- The handle that a user holds to turn the wheel of a fruit crusher, up to 70 turns a minute, often with wet hands. It must spin freely.
- It runs on a fixed M8 bolt that stands out from the wheel. Measured from the wheel's face, a washer and nut fill the first 8.4 mm and are up to 16 mm across. The bolt's head is 13 mm across and 8 mm high, and its underside is 73.2 mm out.
- Neither nut nor head should catch the hand.
- Push: 51 N in work, 150 N in a jam, in any direction across the bolt.
- Juice, hosing, damp storage; no lubrication.
- 3,000 a year.

A hand wants a full, smooth shape, and the bolt inside is only 8 mm thick. A moulding fills the difference cheaply: polypropylene, which doesn't mind water and runs dry on steel at this speed.

The grip is 26 mm across at the wheel and 80 mm long, with 0.6° of draft and a rounded outer end. Solid plastic of that size would sink as it cools, so it is a 3 mm shell, up to 4.5 mm round the bolt's head, with four ribs that reach in to the bolt. The ribs are 1.6 mm thick at the wheel end and grow with the draft to 2.9 mm near the head. There they are as thick as the shell, so shallow sink marks may show over them, which do a handle no harm.

Both ends are hollowed 8 mm deep. The inner recess covers the nut, and the outer one, 16 mm across, takes the bolt's head almost flush. Between them 64 mm of grip lies in 64.8 mm of free bolt, so it can't bind.

The bore is 8.4 mm in the 3 mm web under the head, and widens with the draft toward the wheel, so that the core pulls out from that end.

The part in OpenSCAD (millimetres):

```openscad
// Grip. Its wheel end is at z = 0, which lies 0.8 mm out from the wheel's face when the end play is shared evenly.

$fn = 96;
eps = 0.01;

DRAFT = 0.6;
LEAN = tan(DRAFT);
GRIP_D = 26;
GRIP_L = 80;
GRIP_HEAD = 8;
GRIP_WALL = 3;
GRIP_BORE = 8.4;
RIB_T = 1.6;
FILLET = 2;
POCKET_R = 8;
POCKET_DRAFT = 2;

inside = GRIP_D / 2 - GRIP_WALL;
ribs = GRIP_L - 2 * GRIP_HEAD - GRIP_WALL;

// One rib along +x, which thickens with the draft from z = 0 up
module rib() {
    core = GRIP_BORE / 2 + ribs * LEAN;
    tip = sqrt(pow(core, 2) - pow(RIB_T / 2, 2));
    hull()
        for (x = [tip, GRIP_D / 2], y = [-RIB_T / 2, RIB_T / 2])
            translate([x, y, 0])
                cylinder(h = ribs + eps, r1 = 0, r2 = (ribs + eps) * LEAN);
}

// Four ribs run on the bolt, and the nut lies in the open end
module grip_hollow() {
    depth = GRIP_HEAD + ribs;
    difference() {
        translate([0, 0, -eps])
            cylinder(h = depth + eps,
                     r1 = inside + (GRIP_HEAD + eps) * LEAN,
                     r2 = inside - ribs * LEAN);
        for (a = [0 : 90 : 270])
            rotate([0, 0, a])
                translate([0, 0, GRIP_HEAD])
                    rib();
    }
    // Clearance for the bolt between the ribs
    cylinder(h = depth, r1 = GRIP_BORE / 2 + depth * LEAN, r2 = GRIP_BORE / 2);
    translate([0, 0, depth - eps])
        cylinder(h = GRIP_WALL + 2 * eps, d = GRIP_BORE);
}

module grip_body() {
    fillet_z = GRIP_L - FILLET;
    fillet_x = GRIP_D / 2 - fillet_z * LEAN - FILLET / cos(DRAFT);
    steps = 24;
    rotate_extrude()
        polygon(concat(
            [[0, 0], [GRIP_D / 2, 0]],
            [for (i = [0 : steps])
                let (a = DRAFT + (90 - DRAFT) * i / steps)
                [fillet_x + FILLET * cos(a), fillet_z + FILLET * sin(a)]],
            [[0, GRIP_L]]
        ));
}

module pocket() {
    lean = tan(POCKET_DRAFT);
    translate([0, 0, GRIP_L - GRIP_HEAD])
        cylinder(h = GRIP_HEAD + eps,
                 r1 = POCKET_R - GRIP_HEAD * lean,
                 r2 = POCKET_R + eps * lean);
}

difference() {
    grip_body();
    grip_hollow();
    pocket();
}
```
